This door gives access to the laser source and controller in a machine cabinet, and locks the door beside it.

- Datum: lower corner of the opening at the hinge jamb, outer face of the wall
- Opening 520 mm high; the neighbouring door starts 370 mm from the jamb
- Pivot pins 6 mm, top and bottom, 17 mm from the jamb and 11 mm deep
- Pillar 20 mm deep and 4 mm thick, its near edge 354 mm from the jamb
- Bought key latch: body 28 x 116 mm, M4 fixings 68 mm above and below its middle; its cam reaches 32 mm sideways to hook behind the pillar
- The neighbour's edge carries two 5 mm studs, 60 and 460 mm up and 11 mm deep, which reach 8.5 mm into this door; it closes first and must be held
- Earth strap with M5 terminal at the hinge side, 110 mm up
- Indoor workshop; 100 a year

One key has to hold two doors, so the free edge does more than close the gap. The door is a tray of 1.5 mm DC01, 366 x 516 x 20 mm, laser cut, folded on four sides and powder coated.

Two notches in the free flange, 7 mm wide, open toward the cabinet. As the door closes they pass over the neighbour's studs. Their floors lie 8 mm from the outer face, just outside the studs, so the neighbour can't swing out until this door has opened.

The latch window is 28.5 x 116.5 mm, centred 335 mm from the jamb at mid-height. From there the 32 mm cam overlaps the pillar by 13 mm. Two 4 mm holes take clinch studs for the latch, so no screw shows outside.

The top and bottom flanges have 6.5 mm pivot holes. The hinge flange has a 5 mm hole for the earth stud.

The part in CadQuery (millimetres):

```python
"""Right front door. The origin is the middle of its outer face; x points to the hinge, y up and z into the cabinet.
The brief's datum lies at (185, -260, 0)."""

import cadquery as cq

SHEET, BEND_R = 1.5, 1.5
DOOR_Z = (180, 700)
DOOR_T, DOOR_GAP = 20, 2
DOOR_PIVOT = (15, 11)  # from the hinged edge and from the outer face
DOOR_Y = (-157, 212)  # the opening: front jamb, split
PIVOT_D = 6
LATCH = (28, 116)
LATCH_AT = 34  # from the split
LATCH_STUD_Z = 68
STUD = 5  # clinch stud, for earth
CATCH_Y, CATCH_NOTCH = 200, (7, 8)  # from the door's middle; the notch's width, and its floor from the outer face
DOOR_EARTH_Y = -150

DOOR_H = DOOR_Z[1] - DOOR_Z[0] - 2 * DOOR_GAP
EDGES = (DOOR_Y[0] + DOOR_GAP, DOOR_Y[1] - DOOR_GAP / 2)
DOOR_W = EDGES[1] - EDGES[0]


def folded(plane, across, along, depth, t=SHEET, r=BEND_R):
    """A sheet on z = 0 with two opposite edges folded up."""
    a, outside = across / 2, r + t
    return (
        cq.Workplane(plane)
        .moveTo(-a, depth)
        .vLineTo(outside)
        .tangentArcPoint((outside, -outside))
        .hLineTo(a - outside)
        .tangentArcPoint((outside, outside))
        .vLineTo(depth)
        .hLine(-t)
        .vLineTo(outside)
        .tangentArcPoint((-r, -r))
        .hLineTo(-a + outside)
        .tangentArcPoint((-r, r))
        .vLineTo(depth)
        .close()
        .extrude(along / 2, both=True)
    )


def tray(w, h, depth, t=SHEET, r=BEND_R):
    """A sheet w by h on z = 0 with all four edges folded up."""
    corner = r + t + 0.5
    return folded("XZ", w, h - 2 * corner, depth, t, r).union(folded("YZ", h, w - 2 * corner, depth, t, r))


def x(y):
    """Where a place along the cabinet lies across this door."""
    return sum(EDGES) / 2 - y


pivots = (
    cq.Workplane("XZ")
    .center(DOOR_W / 2 - DOOR_PIVOT[0], DOOR_PIVOT[1])
    .circle((PIVOT_D + 0.5) / 2)
    .extrude(DOOR_H, both=True)
)
earth = (
    cq.Workplane("YZ", origin=(DOOR_W / 2, 0, 0))
    .center(DOOR_EARTH_Y, DOOR_PIVOT[1])
    .circle(STUD / 2)
    .extrude(2 * SHEET, both=True)
)
notches = (
    cq.Workplane("XY", origin=(-DOOR_W / 2, 0, CATCH_NOTCH[1]))
    .pushPoints([(0, -CATCH_Y), (0, CATCH_Y)])
    .box(4 * SHEET, CATCH_NOTCH[0], DOOR_T, centered=(True, True, False))
)

latch_x = x(DOOR_Y[1] - LATCH_AT)
latch = (
    cq.Workplane("XY")
    .center(latch_x, 0)
    .rect(LATCH[0] + 0.5, LATCH[1] + 0.5)
    .extrude(SHEET)
    .edges("|Z")
    .fillet(2)
)
latch_studs = (
    cq.Workplane("XY")
    .pushPoints([(latch_x, -LATCH_STUD_Z), (latch_x, LATCH_STUD_Z)])
    .circle(2)  # for clinch studs
    .extrude(SHEET)
)

result = (
    tray(DOOR_W, DOOR_H, DOOR_T)
    .cut(pivots)
    .cut(earth)
    .cut(notches)
    .cut(latch)
    .cut(latch_studs)
)
```
